We need the rear housing of a braked servo motor. Take the joint with the frame as z = 0, with z pointing to the rear.

The frame is 130 mm square with recessed corners and a 122 mm bore, sealed by a 1.5 mm O-ring. Four M5 tie bolts pass at (-35.5, 57) and its quarter turns. The rear bearing, 47 x 14 mm, has its front face at 12.5 and slides against a wave washer 2.2 mm high behind it. Around the bearing sits a ring-shaped brake magnet: 111.95 mm outside, 57 mm bore, rear face at 26. It has M5 threads at radius 51, at 15, 165 and 255 degrees, and a 4 mm dowel at 75 degrees that stands out 3 mm.

An encoder plate bolts on at z = 32.5, with a 38 mm pilot 3.5 mm long, an O-ring round it and four M4 screws at (-27.5, 34.5) and quarter turns.

Loads: 510 N on the bearing, 14.4 N m from the brake. Spray outside. 5,000 a year.

Bearing, brake and frame must share one axis, or the brake disc rubs on its hub. So the spigot, the 112 mm brake seat and the 47.01 mm bearing seat are all turned from the front in one chucking of an A380 die casting.

The bearing hub stands up inside the magnet's bore. Its outside grows from 27.4 to about 28 mm radius along the magnet, which leaves at least 0.5 mm to the magnet and a wall of nearly 4 mm round the bearing.

Four short lands centre the magnet. It stands on four pads, three at its screws and one at its dowel, so only small areas are faced.

The rear wall is 3.5 mm thick, with ribbed bosses for the encoder's M4 threads. A groove 1.15 mm deep round the 38 mm bore squeezes the encoder's O-ring. The M4 threads and the three 5.5 mm holes for the brake's screws go right through the wall outside that O-ring. To keep spray out of the brake, the M4 screws are set with thread sealant and the brake's screws get bonded seals under their heads. The outside has 2 degrees of draft.

CAD program (CadQuery, mm):

```python
"""Brake housing."""

import math
import cadquery as cq

SQUARE = 130
CORNER_D = 165
FLAT, RECESS_R, EDGE_R = 42.5, 10, 1  # half the width of a flat, and the recessed corners between the flats
HOUSING_DRAFT = 2
HOUSING_EDGE = 1.5
HOUSING_AT = 127.5
BASE_AT = 160
HOUSING_L = BASE_AT - HOUSING_AT
TIE, TIE_HOLE = (-35.5, 57), 5.5  # the first of four M5 tie bolts, set like a pinwheel
STOCK = 0.5
CORE_DRAFT = 2
LEAD_IN = 0.5
FRAME_BORE = 122
SPIGOT_D = 121.96
SPIGOT_L = 5
SPIGOT_BORE = 116
GLAND_DEEP = 1.15
GLAND_W = 2
GLAND_FROM = 1.6
LOBE_POCKET = ((17, 62.4), (39.3, 50.5), (39.3, 62.4))  # cores in the corner lobes of the castings; pins: place, diameter
HOUSING_PINS = [((-25, 60.1), 5.2)]
DOWEL = (4, 8)
REAR_BEARING = (20, 47, 14)
SEAT_FIT = 0.01  # journals k5, housings H7
REAR_BEARING_AT = 140
WAVE = (39.2, 46.6, 0.6, 2.2)  # bore, outside, sheet, working height; 3.5 high when free
BRAKE_AT = 137
BRAKE_L = 16.5
BRAKE_SEAT = BRAKE_AT + BRAKE_L - HOUSING_AT  # in the housing
BRAKE_SCREW_R, BRAKE_SCREW_ANGLES = 51, (15, 165, 255)
BRAKE_DOWEL_ANGLE, BRAKE_DOWEL_IN = 75, 5  # a dowel in the brake's back clocks it in the housing
BASE_SCREW = (-27.5, 34.5)
BASE_PILOT_D = 38


def polar(radius, angle):
    return radius * math.cos(math.radians(angle)), radius * math.sin(math.radians(angle))


def turn_point(point, angle):
    c, s = polar(1, angle)
    return point[0] * c - point[1] * s, point[0] * s + point[1] * c


def four(point):
    return [turn_point(point, 90 * k) for k in range(4)]


def slope(angle):
    return math.tan(math.radians(angle))


TIES = four(TIE)
BASE_SCREWS = four(BASE_SCREW)
BRAKE_SCREWS = [polar(BRAKE_SCREW_R, a) for a in BRAKE_SCREW_ANGLES]
BRAKE_DOWEL = polar(BRAKE_SCREW_R, BRAKE_DOWEL_ANGLE)


def section(*points):
    """A half section of (radius, z) points, revolved about Z."""
    return cq.Workplane("XZ").polyline(points).close().revolve(360, (0, 0, 0), (0, 1, 0))


def inside(profile):
    """The room between a turned profile and the axis."""
    return section((0, profile[0][1]), *profile, (0, profile[-1][1]))


def beyond(profile, z):
    """The room between a faced profile and the plane z."""
    return section((profile[0][0], z), *profile, (profile[-1][0], z))


def band(r0, r1, z0, z1):
    return section((r0, z0), (r1, z0), (r1, z1), (r0, z1))


def body_outline(z=0, less=0, blend=0):
    """The square with recessed corners that the frame and this housing share: smaller all round by less, its recesses filled by blend."""
    half, recess = SQUARE / 2 - less, less - blend
    flat, centre = FLAT - recess, FLAT + RECESS_R
    outline = cq.Workplane(origin=(0, 0, z)).moveTo(half, EDGE_R - flat)
    for angle in (0, 90, 180, 270):
        outline = (
            outline.lineTo(*turn_point((half, flat - EDGE_R), angle))
            .tangentArcPoint(turn_point((half - EDGE_R, flat), angle), relative=False)
            .lineTo(*turn_point((centre, flat), angle))
            .tangentArcPoint(turn_point((flat, centre), angle), relative=False)
            .lineTo(*turn_point((flat, half - EDGE_R), angle))
            .tangentArcPoint(turn_point((flat - EDGE_R, half), angle), relative=False)
        )
    return outline.close().val()


def lobe_pockets(z, pins, depth):
    pocket = cq.Sketch().polygon([*LOBE_POCKET, LOBE_POCKET[0]]).vertices().fillet(1.4)
    pockets = cq.Workplane().polarArray(0, 0, 360, 4).placeSketch(pocket).extrude(depth, taper=CORE_DRAFT)
    for at, d in pins:
        pockets = pockets.pushPoints(four(at)).circle(d / 2).extrude(depth, taper=CORE_DRAFT)
    return pockets.translate((0, 0, z))


def cones(points, z, r0, r1, height):
    """Cored holes that stand on the plane z, r0 at the bottom and r1 at the top."""
    cone = cq.Solid.makeCone(r0, r1, height)
    return cq.Workplane(origin=(0, 0, z)).pushPoints(points).eachpoint(lambda loc: cone.moved(loc), True)


HOUSING_HUB_Z, HOUSING_FLOOR = REAR_BEARING_AT - HOUSING_AT, HOUSING_L - 3.5
HOUSING_SEAT_R, HOUSING_SHOULDER = (REAR_BEARING[1] + SEAT_FIT) / 2, HOUSING_HUB_Z + REAR_BEARING[2] + WAVE[3]
HOUSING_FRONT = [(SPIGOT_BORE / 2 - 1, -SPIGOT_L), (SPIGOT_D / 2 - LEAD_IN, -SPIGOT_L), (SPIGOT_D / 2, LEAD_IN - SPIGOT_L), (SPIGOT_D / 2, 0), (CORNER_D / 2 - 3, 0)]
HOUSING_BRAKE_SEAT = [(56.6, BRAKE_SEAT - 3.6), (56, BRAKE_SEAT - 3), (56, BRAKE_SEAT), (45, BRAKE_SEAT)]
HOUSING_BEARING_SEAT = [(29, HOUSING_HUB_Z), (HOUSING_SEAT_R + LEAD_IN, HOUSING_HUB_Z), (HOUSING_SEAT_R, HOUSING_HUB_Z + LEAD_IN), (HOUSING_SEAT_R, HOUSING_SHOULDER),
                        (BASE_PILOT_D / 2, HOUSING_SHOULDER), (BASE_PILOT_D / 2, HOUSING_L + 1)]
HOUSING_GLAND = [(BASE_PILOT_D / 2 + GLAND_W, HOUSING_L), (BASE_PILOT_D / 2 + GLAND_W, HOUSING_L - GLAND_DEEP), (BASE_PILOT_D / 2 - 1, HOUSING_L - GLAND_DEEP)]
machined = True

back = HOUSING_L + STOCK
rows = ((-STOCK, 0), (HOUSING_L - HOUSING_EDGE, 0), (HOUSING_L - 0.4 * HOUSING_EDGE, 0.2 * HOUSING_EDGE), (back, HOUSING_EDGE))
housing = cq.Workplane(
    obj=cq.Solid.makeLoft([body_outline(z, (z + STOCK) * slope(HOUSING_DRAFT) + edge) for z, edge in rows], True)
)

# spigot, room for the brake, bearing hub and ribbed bosses
housing = housing.union(inside([(SPIGOT_D / 2 + 0.4, -SPIGOT_L - STOCK), (SPIGOT_D / 2 + 0.6, 0)]))
housing = housing.cut(inside([(SPIGOT_BORE / 2 + 0.2, -SPIGOT_L - STOCK), (57.5, HOUSING_FLOOR - 1), (56.5, HOUSING_FLOOR)]))
housing = housing.union(
    cq.Workplane()
    .polarArray(57.3, 0, 360, 4)
    .placeSketch(cq.Sketch().rect(4.4, 8).vertices().fillet(1))
    .extrude(BRAKE_SEAT - 3.3 - HOUSING_FLOOR, taper=3)
    .translate((0, 0, HOUSING_FLOOR))
)
for angle in (*BRAKE_SCREW_ANGLES, BRAKE_DOWEL_ANGLE):
    housing = housing.union(
        cq.Workplane(origin=(0, 0, HOUSING_FLOOR))
        .pushPoints([polar(BRAKE_SCREW_R + 2, angle)])
        .slot2D(4 + 10.6, 10.6, angle)
        .extrude(BRAKE_SEAT - STOCK - HOUSING_FLOOR, taper=5)
    )
housing = housing.union(inside([(27.4, HOUSING_HUB_Z - STOCK), (28, HOUSING_FLOOR - 1.5), (29.5, HOUSING_FLOOR)]))
housing = housing.union(
    cq.Workplane(origin=(0, 0, HOUSING_FLOOR))
    .pushPoints(BASE_SCREWS)
    .circle(4.7)
    .extrude(BRAKE_SEAT + 0.5 - HOUSING_FLOOR, taper=6)
    .polarArray(35, math.degrees(math.atan2(BASE_SCREW[1], BASE_SCREW[0])), 360, 4)
    .rect(18, 3.4)
    .extrude(BRAKE_SEAT + 0.5 - HOUSING_FLOOR, taper=6)
)
housing = (
    housing.cut(lobe_pockets(-STOCK, HOUSING_PINS, BRAKE_SEAT + STOCK))
    .cut(cones(TIES, -STOCK, TIE_HOLE / 2 + 1.1, TIE_HOLE / 2 + 0.1, back + STOCK))
    .cut(cones(BRAKE_SCREWS, BRAKE_SEAT - STOCK, 2.6, 2.3, back - BRAKE_SEAT + STOCK))
    .cut(cones([BRAKE_DOWEL], BRAKE_SEAT - STOCK, DOWEL[0] / 2 + 0.3, DOWEL[0] / 2 + 0.1, DOWEL[1] - BRAKE_DOWEL_IN + 2 * STOCK))
    .cut(inside([(23.2, HOUSING_HUB_Z - 1), (22.7, HOUSING_SHOULDER - STOCK), (18.6, HOUSING_SHOULDER - STOCK), (18.3, back)]))
)
if machined:
    housing = (
        housing.cut(beyond(HOUSING_FRONT, -SPIGOT_L - 1))
        .cut(beyond(HOUSING_BRAKE_SEAT, BRAKE_SEAT - 4))
        .cut(inside([(29, 0), *HOUSING_BEARING_SEAT]))
        .cut(inside([(CORNER_D / 2, back + 1), (CORNER_D / 2, HOUSING_L), *HOUSING_GLAND[:-1]]))
        .cut(band(FRAME_BORE / 2 - GLAND_DEEP, FRAME_BORE / 2, -GLAND_FROM - GLAND_W, -GLAND_FROM))
        .copyWorkplane(cq.Workplane(origin=(0, 0, back)))
        .pushPoints(BRAKE_SCREWS)
        .hole(5.5)
        .pushPoints(BASE_SCREWS)
        .hole(4)
    )

result = housing
```
